The last intermediate gear of a small servo turns freely on a fixed 1 mm hardened pin, between the gear it stands on at z = 0 and a housing boss at z = 7.1 mm. An 8-tooth pinion 5.7 away (module 0.355, shift 0.7, 3.88 over the tips, z = -0.1 to 2.0) drives it at a third of its own speed, and on the same axis as that pinion it drives the output wheel (23 teeth, module 0.37, shift -0.2, 9.2 across, z = 2.15 to 6.85), which turns 3.29 times slower. A gust on the control surface puts 0.128 N m through it, play here shows directly at the output, the servo works in damp air, and 30,000 are needed each year.

This gear has the most heavily loaded pinion in the train: 0.128 N m on a 1.22 mm base radius is 105 N. So the pinion gets all the length there is. It runs from the wheel's top at z = 2 to 6.95, covers the output wheel's face, but for a chamfer over the last 0.1, and leaves 0.15 of float under the boss.

The ratios call for 24 teeth on the wheel and 7 on the pinion. Seven teeth would be undercut, so they are shifted outwards by 0.65, which thickens their roots and leaves 0.5 of wall round the pin.

PPS with 40 % glass is strong, and damp does not soften it. I estimate about 100 MPa at the pinion's roots in a gust, against some 190 for the resin. It also moulds closely enough for a 1.03 bore, which keeps the play small. The bore has a lead-in at the bottom for dropping over the pin.

CAD program (FreeCAD, mm):

```python
"""Gear C."""

from math import acos, cos, pi, radians, sin, tan
import FreeCAD as App
import Part
from FreeCAD import Vector

LEAD_IN, SMALL_LEAD_IN = 0.3, 0.2  # the small one where the wall has no room for more
PRESSURE_ANGLE, BACKLASH = 20, 0.04  # backlash of a pair
WHEEL_C = (0.355, 24, -0.64, 8.82, 8.08, 7.38)
PINION_C = (0.37, 7, 0.65, 3.64, 2.43, 2.06)
FACE_C = 2
GEAR_C_H = 6.95
CLOSE_GAP = 0.03  # in the bore, whose play shows at the output and whose resin hardly shrinks or swells
HUB_RING_D, RIM_W, DISH = 2.4, 0.4, 0.1  # each wheel is dished underneath, so that it bears on its hub ring
GATE_R, GATE_POCKET_D, GATE_POCKET_DEPTH = 2.4, 1.4, 0.35  # a pocket sinks the gate mark
PIN_D = 1


def polar(r, angle):
    return Vector(r * cos(angle), r * sin(angle), 0)


def tip_radius(gear):
    return gear[3] / 2


def root_radius(gear):
    return gear[5] / 2


def gear_outline(gear):
    """Involute spur teeth, one of them on +x; a full round root runs tangent into each two flanks."""
    module, teeth, shift, _, form_d, _ = gear
    pressure, pitch = radians(PRESSURE_ANGLE), 2 * pi / teeth
    base, root, tip = module * teeth / 2 * cos(pressure), root_radius(gear), tip_radius(gear)
    at_base = (pi / 2 + 2 * shift * tan(pressure) - BACKLASH / module / 2) / teeth + tan(pressure) - pressure
    start = max(base, form_d / 2)
    radii = [start + (tip - start) * share for share in (0, 0.03, 0.12, 0.35, 0.65, 1)]
    flank = [(r, at_base - tan(acos(base / r)) + acos(base / r)) for r in radii]
    foot = flank[0][1]
    lean = foot - acos(base / start)
    handle = (start * cos(pitch / 2 - foot) - root) / cos(pitch / 2 - lean) * 4 / 3
    edges = []
    for k in range(teeth):
        middle = k * pitch
        flanks = []
        for side in (-1, 1):
            curve = Part.BSplineCurve()
            curve.interpolate([polar(r, middle + side * half) for r, half in flank])
            flanks.append(curve.toShape())
        tip_arc = Part.Arc(*(polar(tip, middle + side * flank[-1][1]) for side in (-1, 0, 1))).toShape()
        left, right = polar(start, middle + foot), polar(start, middle + pitch - foot)
        root_curve = Part.BezierCurve()
        root_curve.setPoles([left, left - polar(handle, middle + lean), right - polar(handle, middle + pitch - lean), right])
        edges += [flanks[0], tip_arc, flanks[1], root_curve.toShape()]
    return Part.Face(Part.Wire(edges))


def end_chamfer(radius, top, size):
    """What a chamfer takes from the upper end of teeth or a spline, in section."""
    # drawn on -x, where the seam of the revolved ring falls between two teeth
    corners = [(radius - size, top), (radius + size, top - 2 * size), (radius + size, top), (radius - size, top)]
    return Part.Face(Part.makePolygon([Vector(-r, 0, z) for r, z in corners]))


def rims(part, z, diameter):
    """The circular edges of one diameter at one height."""
    return [e for e in part.Edges if isinstance(e.Curve, Part.Circle)
            and abs(e.CenterOfMass.z - z) < 1e-3 and abs(2 * e.Curve.Radius - diameter) < 1e-3]


wheel = WHEEL_C
face = FACE_C
pinion = PINION_C
height = GEAR_C_H
bore = PIN_D + CLOSE_GAP
lead_in = LEAD_IN

tooth_ends = end_chamfer(tip_radius(pinion), height, SMALL_LEAD_IN)
pinion_teeth = gear_outline(pinion).translated(Vector(0, 0, face)).extrude(Vector(0, 0, height - face))
pinion_teeth = pinion_teeth.cut(tooth_ends.revolve(Vector(0, 0, 0), Vector(0, 0, 1), 360))
gear = gear_outline(wheel).extrude(Vector(0, 0, face)).fuse(pinion_teeth)

dish = Part.makeCylinder(root_radius(wheel) - RIM_W, DISH).cut(Part.makeCylinder(HUB_RING_D / 2, DISH))
gear = gear.cut(dish)
gear = gear.cut(Part.makeCylinder(GATE_POCKET_D / 2, GATE_POCKET_DEPTH, Vector(0, GATE_R, 0)))
gear = gear.cut(Part.makeCylinder(bore / 2, height))
gear = gear.makeChamfer(lead_in, rims(gear, 0, bore))

result = gear
Part.show(result)
```
